One long rod on the axis pulls a sectional pressure hull shut. This block passes the rod's pull into the aft end cap, and carries the rear of the electronics chassis. Datum: the cap's inner face, on the axis.

- Cap: M6 threads 13 mm deep, 20 mm to each side. A 7/16-20 port lies on the axis.
- Rod: 10 mm. Its head, 16 mm across and 20 mm long, pulls forward; its front face bears 22 mm ahead of the datum. A key turns it through the port.
- Pull: about 850 N.
- The hull is evacuated through the same port, so air must get past the block.
- Chassis: 2 mm sheet whose underside lies 24 mm above the axis and ends 36 mm ahead of the datum. It has two 4.5 mm holes, 13 mm to each side, 48 mm ahead. Their screws go in from above, ahead of the cap's rim at 42 mm.
- Room: 40 mm to each side.
- Dry; 40 a year.

The rod pulls the block off the cap, so two M6 screws beside it hold it back with about 425 N each. I mill it from 6061-T6, 54 mm wide and 36 mm high.

The body is 29 mm long. A 17 mm counterbore, 22 mm deep from the cap's side, houses the head and leaves a 7 mm shoulder with a 10.3 mm hole. Inside its broken edge the head bears there on about 93 mm², so 850 N gives 9 MPa.

Seated flat, the block would close the port off from the hull. A groove 6 mm wide and 3 mm deep runs across the seat from top to bottom and lets the air through.

The chassis' holes lie ahead of the cap's rim, where a key can reach them. A ledge 9 mm thick therefore reaches 25 mm forward from the body's top, with two M4 threads through it. Underneath it is open, so the M6 heads can be reached from the front.

The model, in build123d:

```python
"""Aft block. Takes the pull of the tie rod's head into the aft cap.

Z points aft along the rod's axis, and Y up. z = 0 is the ledge's front end; the datum, the cap's inner face, lies at z = 54.
"""

from build123d import *

CLEAR = {3: 3.4, 4: 4.5, 5: 5.5, 6: 6.6, 8: 9, 10: 11}
SPIGOT_L = 22
HULL_L = 475
BAY_L = 305
NOSE_L = 210
BAY_X = NOSE_L + HULL_L - SPIGOT_L
BAY_END = BAY_X + BAY_L
AFT_HULL_X = BAY_END - SPIGOT_L
AFT_CAP_X = AFT_HULL_X + HULL_L - SPIGOT_L
AFT_WALL = 18
AFT_CAP_L = 60
CAP_IN = AFT_CAP_X + AFT_CAP_L - AFT_WALL
CHASSIS_Z = 24
TIE_ROD_D = 10
TIE_HEAD_X = CAP_IN - 22
TIE_HEAD_D = 16
AFT_BLOCK, AFT_BLOCK_BOLTS, AFT_BLOCK_SCREWS, AFT_BLOCK_AT = (54, 29, 12), [(-20, 0), (20, 0)], 26, 6
VENT_W, VENT_DEPTH = 6, 3                            # across the aft block's seat: the vacuum port's way into the hull
LEDGE_L, LEDGE_T = 25, 9                             # the aft block reaches out of the cap, where a key gets at the chassis' screws
UNDER = (Align.CENTER, Align.CENTER, Align.MAX)


def drilled(d, depth):
    """A hole down from the places in force."""
    Cylinder(d / 2, depth, align=UNDER, mode=Mode.SUBTRACT)


def top(z, points=((0, 0),)):
    """Places on a face that looks toward +Z."""
    return Locations(*[Pos(x, y, z) for x, y in points])


def facing(way, *points):
    """Places on a face that looks the given way."""
    return Locations(*[Location(Plane(p, z_dir=way)) for p in points])


width, body, drop = AFT_BLOCK
length = LEDGE_L + body
with BuildPart() as block:
    with BuildSketch(), Locations((0, -drop)):
        RectangleRounded(width, CHASSIS_Z + drop, 3, align=(Align.CENTER, Align.MIN))
    extrude(amount=length)
    with top(0, [(0, CHASSIS_Z - LEDGE_T)]):
        Box(width, CHASSIS_Z + drop, LEDGE_L, align=(Align.CENTER, Align.MAX, Align.MIN), mode=Mode.SUBTRACT)
    with top(length):
        drilled(TIE_ROD_D + 0.3, body)
        drilled(TIE_HEAD_D + 1, CAP_IN - TIE_HEAD_X)
        Box(VENT_W, 4 * CHASSIS_Z, VENT_DEPTH, align=UNDER, mode=Mode.SUBTRACT)
    with top(length, AFT_BLOCK_BOLTS):
        drilled(CLEAR[6], body)
    with facing((0, 1, 0), *[(s * AFT_BLOCK_SCREWS / 2, CHASSIS_Z, AFT_BLOCK_AT) for s in (-1, 1)]):
        drilled(4, LEDGE_T)

result = block.part
```
